Each of a toy's three hand levers ends in a grip for a child's finger or thumb. The grip is pushed on after the cover is in place, and must not come off in play.

The datum is the flat top of the lever, 6 × 11 mm, the long side across the direction of push. Two hooks stand up from it, 3.6 mm wide and 1.05 thick, with their outer faces 5.5 mm either side of the middle. Their 0.5 mm barbs point outward, catch 5.3 mm above the datum and end at 6.5 mm.

The levers stand 30 mm apart, and a finger has to fit between two grips. The hardest push is 45 N, forward or back. 50,000 toys are made a year, with three grips each. That makes 150,000 a year.

A finger pushes it hundreds of times, so the grip is a smooth bar: 16 mm wide, 6.8 deep and 6.5 high, with corners of 1.8 mm and a top edge rounded to 1.4. At 30 mm spacing that leaves 14 mm between two grips, just enough for a schoolchild's finger, which is about 12 to 14 mm wide. A 20 mm grip would leave only 10 mm, which is 2 to 4 mm too little.

The hooks set the height. Two slots lead them in from below, with room to spring inward. Above each slot a wider pocket gives the barb a ledge at 5.1 mm, 0.2 mm under its catch. The pockets are open at the top, so the two halves of the mould form slot and ledge without a slide, and the heads of the hooks end level with the top.

A recess 3.7 mm deep in the middle of the underside keeps the block from being solid. The ends have no room for one: only 2.4 mm of plastic stands beyond each slot, less than the 2.8 mm over the recess. Forward and back, the slots press on the hooks' edges, so the hooks are loaded across their 3.6 mm width, where they are stiffest.

ABS, injection moulded, gives a clean surface in its own colour.

The model, in build123d:

```python
"""Lever handle."""

import math
from build123d import *

WALL = 1.4
DRAFT = 1.0
FIT_DRAFT = 0.6  # the hooks' slots
LEAD = 0.3  # lead-in chamfers
PLAY = 0.2  # under a barb, and to spare behind a hook that springs back
SNAP_LEN, SNAP_W, SNAP_T, SNAP_HEAD = 5.5, 5.0, 1.05, 1.2  # the kit's snap hook, strained 2.1% on its way in
BARB = 0.5
SNAP_GAP = 0.1
LEVER_Y = 5.5
HANDLE_SNAP = (SNAP_LEN - PLAY, 3.6)  # long, wide
HANDLE = (6.8, 16.0, 6.5)  # deep, wide, high; leaves 14 mm for a finger between two grips


def slope(depth, angle=DRAFT):
    return depth * math.tan(math.radians(angle))


def drafted(part, amount, mode=Mode.ADD, angle=DRAFT, both=False):
    """Extrudes the open sketches; their sides lean in by the draft angle."""
    solids = []
    for face, plane in zip(part.pending_faces, part.pending_face_planes):
        for way in (1, -1) if both else (1,):
            along = plane.z_dir * amount * way
            prism = Solid.extrude(face, along)
            sides = [f for f in prism.faces() if abs(f.normal_at().dot(plane.z_dir)) < 0.5]
            solids.append(prism.draft(sides, Plane(plane.origin, z_dir=along), angle))
    part.pending_faces, part.pending_face_planes = [], []
    add(solids, mode=mode)


def facing(origin, along, barb):
    """The place of a snap hook: z runs along it from its root, y points the way of its barb."""
    return Plane(origin, x_dir=Vector(barb).cross(Vector(along)), z_dir=along).location


def taper(sections):
    """A solid through rectangles of (half width, from y, to y, z)."""
    return Solid.make_loft([Wire.make_polygon([(-x, a, z), (x, a, z), (x, b, z), (-x, b, z)]) for x, a, b, z in sections], ruled=True)


def hook_slots(places, depth, width=SNAP_W):
    """Slots with a lead-in, in which the hooks have room to spring back."""
    rings = [(LEAD, 0), (0, LEAD), (slope(depth - LEAD, FIT_DRAFT), depth)]
    slot = taper([(width / 2 + SNAP_GAP + grow, -SNAP_T - BARB - PLAY - grow, SNAP_GAP + grow, z) for grow, z in rings])
    add([slot.moved(place) for place in places], mode=Mode.SUBTRACT)


def barb_room(length, width):
    """The pocket over a slot in which a hook's head lies."""
    return taper([(width / 2 + SNAP_GAP + grow, -SNAP_T - BARB - PLAY - grow, BARB + PLAY + grow, length - PLAY + z) for grow, z in ((SNAP_GAP, 0), (PLAY, 3 * SNAP_HEAD))])


def patches(lines):
    """Rectangles (x, y, length, width) in the open sketch."""
    for x, y, length, width in lines:
        with Locations((x, y)):
            Rectangle(length, width)


HANDLE_HOOKS = [facing((0, way * LEVER_Y, 0), (0, 0, 1), (0, way, 0)) for way in (-1, 1)]


def handle_pockets():
    return [barb_room(*HANDLE_SNAP).moved(place) for place in HANDLE_HOOKS]


depth, width, height = HANDLE
with BuildPart() as part:
    with BuildSketch():
        RectangleRounded(depth, width, 1.8)
    drafted(part, height)
    fillet(part.faces().sort_by(Axis.Z)[-1].edges(), 1.4)
    with BuildSketch():
        patches([(0, 0, depth - 2 * WALL, 5.2)])
    drafted(part, height - 2 * WALL, Mode.SUBTRACT)
    hook_slots(HANDLE_HOOKS, *HANDLE_SNAP)
    add(handle_pockets(), mode=Mode.SUBTRACT)

result = part.part
```
